The upper back of a benchtop wafer dryer is open for service and needs a cover. Behind it are a motor drive, a power supply and other 120 V parts, which give off heat. There is no fan.

- The opening is 404 mm wide, from the top of a fixed panel 200 mm above the bench to the roof's underside at 682 mm.
- The cover rests on two upright cleats, set 8 mm inside the cabinet's rear edge. They have M4 threads 194 mm each side of the middle, at heights of 230, 440 and 650 mm.
- Of the cover, only screw heads may stand out behind the cabinet.
- Room air must carry the heat away, and fingers must not reach the mains parts.
- It carries only its own weight, is taken off for service, and is wiped with dilute peroxide.
- 200 a year are needed.

With no fan, the cover has to make its own draught. It has two fields of vents, centred 280 and 610 mm above the bench. Cool air enters by the lower one, and the 330 mm between them lets warm air rise and leave by the upper.

Each field has 15 slots of 70 × 6 mm, which gives 15 × 412 = 6,180 mm² of opening. At 6 mm they are too narrow for the 12 mm standard test finger. Bars 8 mm high remain between the rows.

I rout the cover from 8 mm polypropylene sheet. It stands peroxide, and its thickness brings the outer face flush with the cabinet's edge. The panel is 403 × 481 mm, which leaves 0.5 mm all round, so it drops in without forcing. Six plain 4.5 mm holes match the cleats' threads.

The part in FreeCAD (millimetres):

```python
"""Rear cover. Room air enters by the lower vents and carries the heat out of the upper ones.
Drawn lying flat: y is the height above the bench, and the face toward the cleats is at z = 0"""

import FreeCAD as App
import Part
from FreeCAD import Vector

CLEAR = {3: 3.4, 4: 4.5, 5: 5.5, 6: 6.6, 8: 9}
WIDTH = 416
HEIGHT = 688
SKIN, REAR_T = 6, 8
SHROUD_INSIDE = WIDTH - 2 * SKIN
SHROUD_PLAY = 0.5
REAR_W = SHROUD_INSIDE - 2 * SHROUD_PLAY
UTILITY_TOP, CLEAT = 200, 16
CLEAT_X, REAR_SCREW_Z = (SHROUD_INSIDE - CLEAT) / 2, (110, 230, 440, 650)
VENT, VENT_PITCH, VENT_COUNT, VENT_Z = (70, 6), (90, 14), (3, 5), (280, 610)


def holes(places, d):
    return [Part.makeCylinder(d / 2, REAR_T + 2, Vector(x, y, -REAR_T - 1)) for x, y in places]


def slot(length, width):
    r = width / 2
    x = length / 2 - r
    z = -REAR_T - 1
    wire = Part.Wire([
        Part.LineSegment(Vector(-x, -r, z), Vector(x, -r, z)).toShape(),
        Part.Arc(Vector(x, -r, z), Vector(x + r, 0, z), Vector(x, r, z)).toShape(),
        Part.LineSegment(Vector(x, r, z), Vector(-x, r, z)).toShape(),
        Part.Arc(Vector(-x, r, z), Vector(-x - r, 0, z), Vector(-x, -r, z)).toShape(),
    ])
    return Part.Face(wire).extrude(Vector(0, 0, REAR_T + 2))


part = Part.makeBox(
    REAR_W,
    HEIGHT - SKIN - UTILITY_TOP - 2 * SHROUD_PLAY,
    REAR_T,
    Vector(-REAR_W / 2, UTILITY_TOP + SHROUD_PLAY, -REAR_T),
)

vent = slot(*VENT)
vents = [
    vent.translated(Vector(
        (i - (VENT_COUNT[0] - 1) / 2) * VENT_PITCH[0],
        z + (j - (VENT_COUNT[1] - 1) / 2) * VENT_PITCH[1],
        0,
    ))
    for z in VENT_Z
    for i in range(VENT_COUNT[0])
    for j in range(VENT_COUNT[1])
]
screws = holes([(side * CLEAT_X, z) for side in (-1, 1) for z in REAR_SCREW_Z[1:]], CLEAR[4])

result = part.cut(vents + screws)
Part.show(result)
```
